A folding drone arm turns on two short pivots, one from each side, because leads fill the middle. Measure from the outer face of the fork's cheek, which is 6 mm thick with a rounded end of 5.5 mm radius about the pivot. Its hole is reamed to 4.5 mm right through, and the first 4.3 mm is threaded M5 × 0.5. A bronze bush of 4.5 mm bore in the arm begins 6.05 mm in. The lead passage begins at 8.5 mm and must stay clear. Full thrust puts 417 N across each pivot; folding is by hand, a few times a day, outdoors. The yearly need is 2,400.

A thread is a poor bearing and centres badly, so this screw has separate zones for holding and for bearing. Behind the thread comes a 4.48 mm ground pin. The reamed part of the cheek centres it, it runs in the bush, and it ends at 8.5 mm, level with the lead passage. The fine thread is what lets it in: a coarse M5 hole is only about 4.1 mm at its crests.

In shear the pin sees 417 / 15.8 mm² = 26 MPa, and in bending about 417 × 2 mm / 8.8 mm³ = 95 MPa, both low for hardened steel. Wear matters more, so it is turned from 420 stainless, hardened to 42 HRC and then ground. Necks of 4.3 mm at both ends of the thread give the threading tool and the grinding wheel room to run out. The 7 mm head is 1.5 mm high, stays inside the cheek's rounded end, and has a 2.5 mm hexagon socket.

CAD program (build123d, mm):

```python
"""Pivot screw. Its ground pin fits the cheek's reamed hole and runs in the bush; the thread only keeps it in."""

from build123d import *

EDGE = 0.3
BLOCK_W = 35
BLOCK_GAP = 23
CHEEK = (BLOCK_W - BLOCK_GAP) / 2
PIVOT_THREAD = 5
PIVOT_THREAD_END = 3.5
PIVOT_HEAD = (7, 1.5)
PIVOT_KEY = (2.5, 1.8)
PIVOT_D, PIVOT_PLAY, PIVOT_PIN, PIVOT_RELIEF = 4.5, 0.02, 2.5, (4.3, 0.8)
PIVOT_TAP = PIVOT_THREAD_END + PIVOT_RELIEF[1]  # beyond it the reamed hole centres the pin and bears its load
UP = (Align.CENTER, Align.CENTER, Align.MIN)
DOWN = (Align.CENTER, Align.CENTER, Align.MAX)

neck, groove = PIVOT_RELIEF
with BuildPart() as p:
    with Locations((0, 0, -groove)):
        Cylinder(PIVOT_THREAD / 2, PIVOT_THREAD_END - groove, align=DOWN)
    chamfer(p.edges().sort_by(Axis.Z)[0], EDGE)
    Cylinder(neck / 2, PIVOT_TAP, align=DOWN)
    Cylinder(PIVOT_HEAD[0] / 2, PIVOT_HEAD[1], align=UP)
    with Locations((0, 0, -PIVOT_TAP)):
        Cylinder((PIVOT_D - PIVOT_PLAY) / 2, CHEEK + PIVOT_PIN - PIVOT_TAP, align=DOWN)
    rims = p.edges().filter_by(GeomType.CIRCLE).sort_by(Axis.Z)
    chamfer([rims[0], rims[-1]], EDGE)
    with BuildSketch(Plane.XY.offset(PIVOT_HEAD[1])):
        RegularPolygon(PIVOT_KEY[0] / 2, 6, major_radius=False)
    extrude(amount=-PIVOT_KEY[1], mode=Mode.SUBTRACT)

result = p.part
```
